This part joins a wall-mounted kitchen faucet to a G1/2 female socket in the wall and shifts the connection sideways by 10 mm, so that turning it makes up for misplaced pipes. Measured from its flat front end, where a 24 x 17 x 2 mm washer seals, a G3/4 union nut needs thread at the front and a trim cover runs on the same thread as far as 28 mm back; the wall lies about 43 mm back, and anything wider than the thread must hide under the cover, within 29 mm of the front thread's axis and the last 12 mm before the wall. It carries water at 80 °C and 10 bar through an opening of at least 50 mm², bears about 20 N m of bending, must be turned by a spanner, and is needed 6,000 times a year.

Two threads on axes 10 mm apart need a web between them, and turning that from bar would waste most of the bar. I forge the blank in brass, turn both ends and chrome it.

The front carries G3/4 over 30 mm, which gives the nut and the cover their thread. The web is 6 mm thick and 30 mm across two straight sides, where a spanner holds. Its far edge is 25 mm from the front axis, inside the cover. The G1/2 tail is 18 mm long, with a relief next to the web.

The bores are 19.5 mm from the front and 14 mm from the tail. Each stops 2.5 mm short of the web's opposite face, so they overlap by 1 mm in depth and open into each other through a lens of about 62 mm². The tail's relief is the weakest ring, 18.4 mm outside and 14 inside: 20,000 / 402 mm³ is 50 MPa.

The model, in CadQuery:

```python
"""Wall union."""

import cadquery as cq

G12, G34 = 20.955, 26.441
UNION_L, WEB_T, WEB_W, TAIL_L, ECCENTRIC = 33, 6, 30, 18, 10  # the web may stand 0 to 6 off the wall under the cover
UNION_BORE, TAIL_BORE, WEB_WALL, TAIL_RELIEF = 19.5, 14, 2.5, 2.8

web = UNION_L + WEB_T

union = cq.Workplane("XY").circle(G34 / 2).extrude(UNION_L).edges("<Z").chamfer(1.3)  # G3/4 for the union nut
plate = (
    cq.Workplane("XY", origin=(ECCENTRIC / 2, 0, UNION_L))
    .slot2D(ECCENTRIC + WEB_W, WEB_W)
    .extrude(WEB_T)
)

# G1/2 for the supply
relief = cq.Workplane("XY", origin=(ECCENTRIC, 0, web)).circle(G12 / 2 - 1.3).extrude(TAIL_RELIEF)
tail = (
    cq.Workplane("XY", origin=(ECCENTRIC, 0, web + TAIL_RELIEF))
    .circle(G12 / 2)
    .extrude(TAIL_L - TAIL_RELIEF)
    .edges(">Z")
    .chamfer(1.3)
)

union_bore = cq.Workplane("XY").circle(UNION_BORE / 2).extrude(web - WEB_WALL)
tail_bore = (
    cq.Workplane("XY", origin=(ECCENTRIC, 0, web + TAIL_L))
    .circle(TAIL_BORE / 2)
    .extrude(-(TAIL_L + WEB_T - WEB_WALL))
)

result = union.union(plate).union(relief).union(tail).cut(union_bore).cut(tail_bore)
```
